A mower's deck slides up and down by 50 mm inside its wheel frame, and at four places a post on the deck must hold the pivot of a stay rod that steadies the two against knocks. Above the deck's surface, the pivot is a horizontal shoulder screw with an M8 thread at 262 mm; the post is held from below through an 11 mm hole in the 4 mm deck top, passes through a 24 mm hole in a frame plate, and with the deck fully raised has a beam 279 mm above the deck over it. A knock can pull the rod with about 500 N in any weather.

The rod's pull bends the post at its foot with 500 N × 262 mm = 131 Nm. A 22 mm round bar, less its 10 mm thread, has a modulus of about 1,000 mm³ there, so it sees 131 MPa, within S235. The same diameter leaves 1 mm all round in the frame plate's hole.

Bright bar is already smooth and to size, so apart from the flat named below the post is only sawn to 274 mm and tapped. That leaves 5 mm under the beam with the deck at its highest, and 12 mm of metal above the pivot's centre.

An M10 thread, 21 mm deep, in the foot takes a single bolt from below. To keep the foot from tipping, that bolt must clamp with 131 Nm / 11 mm = 12 kN, which an M10 of class 8.8 does easily. The M8 thread for the pivot goes right through. On the round bar the screw's 10 mm shoulder would touch only just above and below the thread, with 1.2 mm of air at its sides, so it would dig in and could work loose. It therefore seats on a flat on the screw's side, 1.3 mm deep and so 10.4 mm wide, milled from the top end to 12 mm below the pivot's centre. The screw sits 1.3 mm deeper for it, which the rod's 6 mm eye allows, as it has 2 mm of side play on the 8 mm long shoulder. Zinc plating keeps off rust.

The part in build123d (millimetres):

```python
"""Rod post."""

import math
from collections import namedtuple
from build123d import *

UP, DOWN = (0, 0, 1), (0, 0, -1)
ON = (Align.CENTER, Align.CENTER, Align.MIN)
CUT = Mode.SUBTRACT
PITCH = {3: 0.5, 4: 0.7, 5: 0.8, 6: 1, 8: 1.25, 10: 1.5, 12: 1.75, 16: 2, 20: 1.5}  # thread pitch by diameter; the one for M20 is a fine thread
Drilled = namedtuple("Drilled", "at along d depth kind")  # kind: clear, reamed, dowel (reamed blind), tapped (blind) or tapped through


def tan(angle):
    return math.tan(math.radians(angle))


def facing(at, way):
    """A place whose z axis points that way."""
    return Location(Plane(origin=at, z_dir=way))


def outline(points, radius=0, plane=Plane.XY):
    """A closed outline, with rounded corners if a radius is given."""
    with BuildSketch(plane) as sketch:
        with BuildLine():
            Polyline(*points, close=True)
        make_face()
        if radius:
            fillet(sketch.vertices(), radius)
    return sketch.sketch


def half_section(points):
    return outline(points, plane=Plane.XZ)


def drill(holes):
    """Threads are plain; a blind one has three pitches of core hole and the drill's point below it."""
    for hole in holes:
        r, deep = hole.d / 2, hole.depth
        side = [(r, deep), (0, deep)]
        if hole.kind in ("tapped", "dowel"):
            core, floor = (r - PITCH[hole.d] / 2, deep + 3 * PITCH[hole.d]) if hole.kind == "tapped" else (r - 0.1, deep + 2)
            side = [(r, deep), (core, deep), (core, floor), (0, floor + core / tan(59))]
        tool = Solid.revolve(half_section([(0, 0), (r, 0), *side]).face(), 360, Axis.Z)
        add(facing(hole.at, hole.along) * tool, mode=CUT)


HOOD_WALL = 2.7
POCKET_FLOOR = 719
POST_D = 22
POST_PIVOT = 487
POST_TOP = 499
FLAT_DEEP, FLAT_BELOW = 1.3, 12  # seats the shoulder of the pivot screw; the flat runs from this far below the pivot to the top end
DECK_Z = 225
COLUMN_LONG = POCKET_FLOOR - HOOD_WALL - DECK_Z
COLUMN_HOLES = [Drilled((0, 0, 0), UP, 10, 21, "tapped"), Drilled((0, 0, COLUMN_LONG), DOWN, 8, 19, "tapped")]
POST_HOLES = [Drilled((0, -POST_D / 2, POST_PIVOT - DECK_Z), (0, 1, 0), 8, POST_D, "tapped through"), COLUMN_HOLES[0]]
d = POST_D
length = POST_TOP - DECK_Z
holes = POST_HOLES

with BuildPart() as bar:
    Cylinder(d / 2, length, align=ON)
    with Locations((0, -d / 2, POST_PIVOT - FLAT_BELOW - DECK_Z)):
        Box(d, 2 * FLAT_DEEP, length, align=ON, mode=CUT)
    drill(holes)

result = bar.part
```
